This plate is the bottom of a welded pedestal that carries a cantilevered robot beam, and it bolts down on a faced steel plate, 340 × 220 mm, with four M16 threads at ±145 mm lengthwise and ±88 mm crosswise from the middle. From the same middle, two 8 mm upright plates are welded on top with their outer faces at ±66 mm, each reaching ±168 mm lengthwise, and two 8 mm cross webs join them at ±145 mm. An emergency stop puts 2.4 kN m lengthwise and 0.8 kN m crosswise on the joint, indoors in oily dust, and 300 are needed a year.

The plate has to spread the pedestal's moment into four bolts and sit flat after welding. It is S235, which welds well to the uprights, cut from 20 mm plate. Welding pulls it out of flat, so 2 mm is faced off afterwards, which leaves 18 mm, and the holes are drilled then too.

The worst bolt pulls 2.4 kN m / (2 × 0.29 m) + 0.8 kN m / (2 × 0.176 m) = 6.4 kN. It acts 22 mm from the upright's face. Over a 60 mm strip that bends the plate to 6400 × 22 / (60 × 18² / 6) = 43 MPa.

The outline follows the plate below, 340 × 220, and leaves at least 13 mm of steel outside each hole. The holes are 18 mm, so the M16 bolts have 2 mm of play for squaring the robot to the press. The corners are rounded by 5 mm.

The part in CadQuery (millimetres):

```python
"""Foot."""

import cadquery as cq

FOOT_L = 340
FOOT_W = 220
FOOT_T = 18
FOOT_HOLES = (290, 176)
FOOT_HOLE = 18

result = (
    cq.Workplane("XY")
    .box(FOOT_L, FOOT_W, FOOT_T, centered=(True, True, False))
    .edges("|Z")
    .fillet(5)
    .faces(">Z")
    .workplane(origin=(0, 0, FOOT_T))
    .rarray(FOOT_HOLES[0], FOOT_HOLES[1], 2, 2)
    .hole(FOOT_HOLE)
)
```
